- Flat outer side of a robot's hollow arm; the same piece serves left and right.
- Datum: shoulder axis, y forward, z up, arm hanging.
- A rim and a wrist piece, both 40 mm wide, close the arm's edge and are joined to this plate all round. Their line: a 55 mm radius about the axis; straight down at y -55; a 55 mm radius about z -185; then 30 degrees down to y 95, z -303. From there up to z -230, where the wrist piece is bent to an outside radius of 4.4 mm, back to y 55, z -207, and up to the shoulder.
- A 36 mm hub inside takes four M4 screws on a 27 mm circle, the first 5 degrees above forward. A 12 mm shaft runs through its middle.
- The arm's inner side, 41 mm away, also bears on the hub.
- 75 N sideways at the hand, 300 mm from the axis; 2.5 N m about it.
- Visible and touched. Ten a year.

The plate ties the arm to its hub. The sideways push makes 75 × 0.300 = 22.5 N m there. The two sides of the arm take it as a pair of forces in their own planes, 22.5 / 0.041 = 550 N each, and thin sheet is strong in its plane. Shared by four M4 screws in 0.91 mm sheet, that is 550 / (4 × 4 × 0.91) = 38 MPa on the holes.

So I use 0.91 mm aluminium 5052, which welds well, and keep the piece flat. A laser cuts the outline exactly on the line of the rim, so the TIG seam runs along a flush corner and can be dressed. At y 95, z -230 the plate is rounded to 4.4 mm like the wrist piece's bend, since a sharp point would stand 4.4 × (1 / cos 30° - 1) = 0.7 mm outside it.

The holes are 4.5 mm for the screws and 12.5 mm for the shaft, which turns the hub and need not touch the plate. Without bends, one piece serves both arms. It is brushed after welding, when the seams are brushed too.

CAD program (CadQuery, mm):

```python
"""Arm plate."""

import math
import cadquery as cq

SKIN = 0.91
EDGE_BREAK = 0.2  # brushed onto the cut edges of large sheets that a hand meets; small ones are tumbled
CLEAR = {2: 2.4, 3: 3.4, 4: 4.5, 5: 5.5, 6: 6.6}

ARM_MID = 40
BUSH = (12, 18, 12)

ARM_R = 55
ELBOW_Z = -185
FOREARM_DIP = 30
WRIST_Y = 95
CROOK_Z = -207
WRIST_BEND = 4.4  # outside radius of the wrist piece's bend
DIP = math.tan(math.radians(FOREARM_DIP))
ELBOW_CORNER = ELBOW_Z - ARM_R * math.tan(math.radians(45 - FOREARM_DIP / 2))
WRIST_LOW, WRIST_TOP = ELBOW_CORNER - (WRIST_Y + ARM_R) * DIP, CROOK_Z - (WRIST_Y - ARM_R) * DIP
ARM_HUB_PCD = 27


def on_elbow(angle):
    """A point of the elbow's outer arc, as (y, z)."""
    a = math.radians(angle)
    return ARM_R * math.cos(a), ELBOW_Z + ARM_R * math.sin(a)


elbow_sweep = 90 - FOREARM_DIP

plate = (
    cq.Workplane("YZ")
    .moveTo(ARM_R, 0)
    .threePointArc((0, ARM_R), (-ARM_R, 0))
    .lineTo(-ARM_R, ELBOW_Z)
    .threePointArc(on_elbow(180 + elbow_sweep / 2), on_elbow(180 + elbow_sweep))
    .lineTo(WRIST_Y, WRIST_LOW)
    .lineTo(WRIST_Y, WRIST_TOP)
    .lineTo(ARM_R, CROOK_Z)
    .close()
    .extrude(SKIN / 2, both=True)
)
plate = plate.edges("|X").edges(">Y").edges(">Z").fillet(WRIST_BEND)  # flush with the wrist piece

# Only the outline is broken, not the round holes
plate = plate.faces("|X").edges().chamfer(EDGE_BREAK)

holes = (
    cq.Workplane("YZ")
    .circle((BUSH[0] + 0.5) / 2)
    .polarArray(ARM_HUB_PCD / 2, 45 - ARM_MID, 360, 4)
    .circle(CLEAR[4] / 2)
    .extrude(SKIN, both=True)
)

result = plate.cut(holes)
```
